A thin disc flings granules from under a drone and is driven straight from a motor shaft that hangs down. This piece joins the two. Datum: the disc's upper face, where the shaft ends.
- Shaft: 6 mm, with a flat 0.5 mm deep along its last 20 mm.
- Disc: 1 mm sheet, 176 mm across, with three 3.4 mm holes on an 11 mm radius for M3 screws from below. A separate screw into the shaft's end holds the disc up.
- Vanes on the disc start 19.2 mm from the axis. The gate's bearing is 41 mm above the disc.
- Torque: 0.2 N m running, 0.6 N m peak, at 1,200 rpm.
- The disc must run true, and come off for cleaning with a hex key.
- 100 a year.

A 1 mm disc has no length to sit square on a shaft, so the hub must supply it. It is turned from 6061-T6, with bore and face cut in one setting so that the disc runs true.

The 6 mm bore is 18 mm long, three times the shaft's diameter. A flange 30 mm across and 5 mm thick backs the disc and stays 4.2 mm short of the vanes. Three M3 threads go through it. At 0.6 N m each screw carries 0.6 / (3 × 0.011) = 18 N, so small screws are ample.

Above the flange the boss narrows to 16 mm. One M4 thread enters it from the side, 10 mm up, for a set screw on the shaft's flat. The flat passes on the torque, and a hex key reaches the screw between the vanes.

The part in build123d (millimetres):

```python
"""Disc hub."""

from functools import cache
from math import cos, radians, sin
from build123d import *

DRIVE_SHAFT = 6
DISC_HUB = (30, 5, 16, 18)
DISC_SCREW_R = 11
SET_SCREW_Z = 10


def polar(r, angle):
    return r * cos(radians(angle)), r * sin(radians(angle))


def section(points, plane=Plane.XZ):
    """A half section (radius, height) to revolve."""
    with BuildSketch(plane) as s:
        Polygon(*points, align=None)
    return s.sketch


DISC_SCREWS = [polar(DISC_SCREW_R, a) for a in (60, 180, 300)]


@cache
def make_disc_hub():
    flange_d, flange_t, boss_d, height = DISC_HUB
    with BuildPart() as p:
        revolve(section([(0, 0), (flange_d / 2, 0), (flange_d / 2, flange_t), (boss_d / 2, flange_t), (boss_d / 2, height), (0, height)]), Axis.Z)
        Hole(DRIVE_SHAFT / 2)
        with Locations(DISC_SCREWS):
            Hole(3 / 2)
        with Locations(Plane((boss_d / 2, 0, SET_SCREW_Z), z_dir=(1, 0, 0))):
            Hole(4 / 2, boss_d / 2)
    return p.part


result = make_disc_hub()
```
